A robot's track units are bolted to its hull, and this part is the fixing point on the hull's side. The side is a 5 mm stainless plate. The track unit's plate must stand 33 mm off its outer face, held by an M12 bolt that reaches up to 20 mm into the fixing. On a hard bump one fixing takes about 2.2 kN across its outer end. The hull must stay watertight even with the bolt out, in dirty water. Each robot has eight, so 800 a year.

The hull has to stay tight with the bolt removed, so the thread is blind. An M12 thread 25 mm deep takes the bolt's 20 mm, and the drill goes on to about 30 mm. The piece is 38 mm long overall, which leaves nearly 8 mm of solid metal behind the hole.

It is turned from 304 bar, which welds to the stainless side. A 20 mm spigot, 5 mm long, drops into the plate and locates the boss for welding. The 36 mm body stands on the plate's outer face and sets the 33 mm distance by its own length. At its root, 2.2 kN × 33 mm gives 73 N m and about 16 MPa, so the diameter serves mainly to spread the load into the thin plate and give the weld some length.

CAD program (CadQuery, mm):

```python
"""Hull boss."""

import cadquery as cq

EDGE = 0.5  # lead-in chamfer on turned ends, shoulders and bores
PITCH = 1.75
SIDE_T = 5
SPIGOT_D = 20
BOSS_D, BOSS_L = 36, 33
TAP_D, TAP_DEPTH = 12, 25
DRILL_D = 10.3

spigot = (
    cq.Workplane("XY", origin=(0, 0, -SIDE_T))
    .circle(SPIGOT_D / 2)
    .extrude(SIDE_T)
    .faces("<Z")
    .chamfer(EDGE)
)

piece = (
    cq.Workplane("XY")
    .circle(BOSS_D / 2)
    .extrude(BOSS_L)
    .faces("<Z or >Z")
    .chamfer(EDGE)
    .union(spigot)
)

# Blind tapped hole, drilled three pitches deeper.
result = (
    piece.faces(">Z")
    .workplane(origin=(0, 0, 0))
    .hole(TAP_D, TAP_DEPTH)
    .faces(">Z")
    .workplane(origin=(0, 0, 0))
    .hole(DRILL_D, TAP_DEPTH + 3 * PITCH)
)
```
